This is the outer skin of a refrigerator's full-height door. Foam fills it, and a 2 mm plastic panel nests in its open back; the whole door is 45 mm thick.

Datum: the free edge at mid-height; x toward the hinges, y back from the outer face, z along the door.
- The gasket's centre lines run at x = 41 and 624 mm and z = ±753. The hinge pin is at x = 655; the next door's edge is at x = -44.
- Hinge leaves are screwed to the hinge edge with M5 at z = ±632 and 30 mm either side of each, at y = 32. The screws go into tapped steel plates, 5 mm thick, behind the skin.
- A handle with a flange 91 mm wide and 376 mm long covers the free edge's middle. Its pocket, 77 × 300 mm and 36 mm deep, is centred at x = 43.
- The lock's barrel, 16 mm with 14 mm flats, is at x = 15, z = 173.

The foam must vent through an end. Cooks pull the handle with up to 250 N and wash the face daily. We make 1,200 a year.

The door is seen, touched and washed, so its skin is stainless 304 with a brushed finish, 0.8 mm thick. It is folded to a pan of 641 × 1,540 × 45 mm. That covers the gasket with 17 mm outside its centre line at the hinge edge and at both ends. There is no return flange at the back, so the plastic panel drops straight in. That leaves a bare 0.8 mm edge round the back, which hands meet when the door is open. Left square from the laser it could cut them, so it is deburred and its outer corner rounded to 0.3 mm before the panel goes in.

The blank is laser cut and folded, and the corners are welded and polished. A press then raises a 1.2 mm bead around the face, 38 mm from the edges. It stiffens a long sheet that would otherwise wave, and it steps round the handle.

The pocket's window is 77.4 × 300.4 mm. There are two lock holes, at z = ±173, both with flats against turning; the handle's flange hides the spare one. Six 5.5 mm holes in the hinge edge take the leaves, and a 6 mm hole in one end vents the foam.

CAD program (CadQuery, mm):

```python
"""Tall door pan.

y = 0 is the cabinet's face, 62 mm behind the door's outer face; z points down on the hung door.
"""

import math
import cadquery as cq

SKIN = 0.8
RIM_R = 0.3  # the back rim's outer corner, which hands meet; the whole rim is deburred
DOOR_W = 641
DOOR_T = 45
TALL_H = 1540
SEAL = 17
FRONT = -SEAL - DOOR_T
BEAD_IN, BEAD_H, BEAD_W, BEAD_OFF = 38, 1.5, 6, 11
HANDLE_W = 91
HANDLE_H = 376
HANDLE_TAPER = 18
POCKET_X = 43
POCKET_W = 77
POCKET_H = 300
LOCK_X = 15
LOCK_Z = 173
LOCK_D = 16
LOCK_FLATS = 14
PLUG_IN, PLUG_D = 20, 6  # the foam's vent, in the door's top edge
HINGE_IN, PIN_Y = 138, 47  # from the door's end, from the cabinet
LEAF_SCREW_Y = 17
SCREW_PITCH = 30

THREE = [-SCREW_PITCH, 0, SCREW_PITCH]


def rounded_loop(plane, corners):
    """A closed outline through (x, y, radius) corners, the first of them sharp."""
    loop = plane.moveTo(*corners[0][:2])
    for i in range(1, len(corners)):
        x, y, r = corners[i]
        if r == 0:
            loop = loop.lineTo(x, y)
            continue
        p = cq.Vector(x, y, 0)
        u = (cq.Vector(*corners[i - 1][:2], 0) - p).normalized()
        v = (cq.Vector(*corners[(i + 1) % len(corners)][:2], 0) - p).normalized()
        half = u.getAngle(v) / 2
        start = p + u * (r / math.tan(half))
        end = p + v * (r / math.tan(half))
        middle = p + (u + v).normalized() * (r / math.sin(half) - r)
        loop = loop.lineTo(start.x, start.y).threePointArc((middle.x, middle.y), (end.x, end.y))
    return loop.close()


def slab(h, edge, back):
    """The door's body, so far inside its face and edges."""
    return (
        cq.Workplane("XZ", origin=(DOOR_W / 2, back, 0))
        .rect(DOOR_W - 2 * edge, h - 2 * edge)
        .extrude(back - FRONT - edge)
        .faces("<Y")
        .edges()
        .fillet(2 * SKIN - edge)
    )


def double_d(play=0):
    """The lock's holes, whose flats keep its barrel from turning."""
    places = [(LOCK_X, -LOCK_Z), (LOCK_X, LOCK_Z)]  # the handle covers the spare hole
    front = cq.Workplane("XZ", origin=(0, FRONT, 0))
    flats = front.pushPoints(places).rect(LOCK_FLATS + 2 * play, 2 * LOCK_D).extrude(-SKIN)
    return front.pushPoints(places).circle(LOCK_D / 2 + play).extrude(-SKIN).intersect(flats)


def pan_blank(h):
    """Its flanges overlap at the four corners, which are TIG welded shut and polished."""
    pocket = (
        cq.Workplane("XZ", origin=(POCKET_X, FRONT, 0))
        .rect(POCKET_W + 0.4, POCKET_H + 0.4)
        .extrude(-SKIN)
        .edges("|Y")
        .fillet(6)
    )
    body = slab(h, 0, -SEAL).faces(">Y").edges().fillet(RIM_R)
    return body.cut(slab(h, SKIN, 0)).cut(pocket).cut(double_d(0.15))


def make_pan(h, top=1):
    screws = [(LEAF_SCREW_Y - PIN_Y, s * (h / 2 - HINGE_IN) + z) for s in (-1, 1) for z in THREE]
    leaf_holes = (
        cq.Workplane("YZ", origin=(DOOR_W, 0, 0))
        .pushPoints(screws)
        .circle(5.5 / 2)
        .extrude(-2 * SKIN)
    )
    plug_hole = (
        cq.Workplane("XY", origin=(DOOR_W - PLUG_IN, FRONT + DOOR_T / 3, top * h / 2))
        .circle(PLUG_D / 2)
        .extrude(-top * 2 * SKIN)
    )
    return pan_blank(h).cut(leaf_holes).cut(plug_hole)


# The bead follows the tall door's border, which steps round the handle
x0, x1, z = BEAD_IN, DOOR_W - BEAD_IN, TALL_H / 2 - BEAD_IN
step = HANDLE_H / 2 + BEAD_OFF
x2 = HANDLE_W + BEAD_OFF
half = [(x1, z), (x0, z), (x0, step - HANDLE_TAPER * x0 / HANDLE_W), (x2, step - HANDLE_TAPER * x2 / HANDLE_W)]
border = [*half, *[(x, -z) for x, z in reversed(half)]]
path = rounded_loop(
    cq.Workplane("XZ", origin=(0, FRONT, 0)),
    [(x1, 0, 0), *[(x, z, BEAD_W + 1) for x, z in border]],
)

# The section of the bent sheet, with its outer side first
slope = math.atan2(BEAD_H, BEAD_W / 2)
inner_x = BEAD_W / 2 - SKIN * math.tan(slope / 2)
tight, wide = BEAD_H, BEAD_H + SKIN
BEAD = [
    (-BEAD_W, 0, 0),
    (-BEAD_W / 2, 0, tight),
    (0, -BEAD_H, wide),
    (BEAD_W / 2, 0, tight),
    (BEAD_W, 0, 0),
    (BEAD_W, SKIN, 0),
    (inner_x, SKIN, wide),
    (0, SKIN / math.cos(slope) - BEAD_H, tight),
    (-inner_x, SKIN, wide),
    (-BEAD_W, SKIN, 0),
]

section = cq.Workplane("XY", origin=(x1, FRONT, 0))
groove = section.rect(2 * BEAD_W - 1, 4 * SKIN).sweep(path)
bead = rounded_loop(section, BEAD).sweep(path)

result = make_pan(TALL_H, -1).cut(groove).union(bead)
```
